A duct robot has two front lamps, and each needs a holder for a 1 W LED on a 20 mm star board, 5.5 mm high over its lens, behind a clear window of 26 mm diameter and 2 mm thickness. The holder goes in from the front of a round acetal nose of 36 mm radius: a 30 mm counterbore ends 3.5 mm behind the nose's crown, and a 26 mm bore goes on through the rest of the 8 mm wall into an open chassis. The LED's two wires leave to the rear, 9.2 mm either side of the centre, its heat must get out to the air in front, dust must stay out, and 120 holders are needed a year.

Heat decides the material. Acetal conducts poorly, so the holder itself must spread the heat from the small board to the flange and to the nose's wall all round, and it is turned from aluminium 6061. The LED's board is glued to a 2.5 mm floor, from which the heat runs through the wall to a 29.8 mm flange in the open air. The flange alone is far too small, though: it bares about 2.6 cm² of metal, which at 10 W/m²K gives off 0.0026 W per kelvin, so 1 W would need nearly 400 K. Most of the heat spreads from the body into the nose's wall, roughly 0.02 W per kelvin. With flange, window and back about 0.03 W per kelvin leaves in all, and 1 W warms the holder by some 33 K. This is an estimate, and a lamp run at full power in still air must confirm it before the holders are turned in number.

The body is 26.08 mm across and presses into the 26 mm bore, with a tapered lead at the back. The flange stops it in the counterbore. A smooth press alone does not hold when warm: acetal grows by about 0.11 mm per metre and kelvin and aluminium by 0.023, so on 26 mm the 0.08 mm of interference is gone once both are 35 K warmer than at assembly, and the lamp's own heat comes close to that. So the body has a diamond knurl from 2 to 7 mm behind the flange, raised to 26.4 mm across, whose ridges stay in the acetal: even 60 K warmer, the bore outgrows the body by only 0.14 mm of their 0.4 mm. The program draws the knurl as a plain band as high as its ridges, and the lead runs up to it.

Inside, the bore opens from 21 mm at the board to 23.6 mm at the window, so that it does not cut off the light. The window lies in a seat 26.3 mm wide and 2 mm deep, flush with the front, and is glued there against dust. The lens stays 1 mm behind it.

Two 2.4 mm holes in the floor let the wires out through insulating bushes, as bare metal edges could cut them.

CAD program (build123d, mm):

```python
"""Lamp cup. Origin on the floor of the nose's counterbore, 3.5 mm behind the crown; z runs forward, out of the nose."""

from build123d import *

LEAD = 0.5
LAMP_D = 30
LAMP_BODY = 26
LAMP_FLANGE, LAMP_L, LAMP_FLOOR, WINDOW_T = 3, 11, 2.5, 2
LAMP_WINDOW_D = 26
STAR_D = 20
LAMP_WIRES, WIRE_HOLE = [(-9.2, 0), (9.2, 0)], 2.4  # under two notches of the star


def section(points):
    """Half the section of a round piece, as (radius, z)."""
    with BuildSketch(Plane.XZ) as sketch:
        with BuildLine():
            Polyline(*points, close=True)
        make_face()
    return sketch.sketch


def round_body(outside, inside=None):
    """The section between an outside and an inside outline, both running up z."""
    return section(outside + (inside or [(0, outside[0][1]), (0, outside[-1][1])])[::-1])


UP = (Align.CENTER, Align.CENTER, Align.MIN)
LAMP_BACK = LAMP_FLANGE - LAMP_L
LAMP_KNURL, LAMP_KNURL_D = (LAMP_BACK + 1, -2), 26.4  # diamond knurl, drawn as a plain band: holds the cup when the warm acetal grows
LAMP_CUP = ([(LAMP_BODY / 2 - LEAD, LAMP_BACK), (LAMP_KNURL_D / 2, LAMP_KNURL[0]), (LAMP_KNURL_D / 2, LAMP_KNURL[1]), (LAMP_BODY / 2 + 0.04, LAMP_KNURL[1]), (LAMP_BODY / 2 + 0.04, 0), (LAMP_D / 2 - 0.1, 0), (LAMP_D / 2 - 0.1, LAMP_FLANGE - LEAD), (LAMP_D / 2 - 0.1 - LEAD, LAMP_FLANGE)],
            [(0, LAMP_BACK), (0, LAMP_BACK + LAMP_FLOOR), (STAR_D / 2 + 0.5, LAMP_BACK + LAMP_FLOOR), (LAMP_WINDOW_D / 2 - 1.2, LAMP_FLANGE - WINDOW_T), (LAMP_WINDOW_D / 2 + 0.15, LAMP_FLANGE - WINDOW_T), (LAMP_WINDOW_D / 2 + 0.15, LAMP_FLANGE)])

with BuildPart() as cup:
    revolve(round_body(*LAMP_CUP), Axis.Z)
    with Locations(*[(x, y, LAMP_BACK) for x, y in LAMP_WIRES]):
        Cylinder(WIRE_HOLE / 2, LAMP_FLOOR, align=UP, mode=Mode.SUBTRACT)

result = cup.part
```
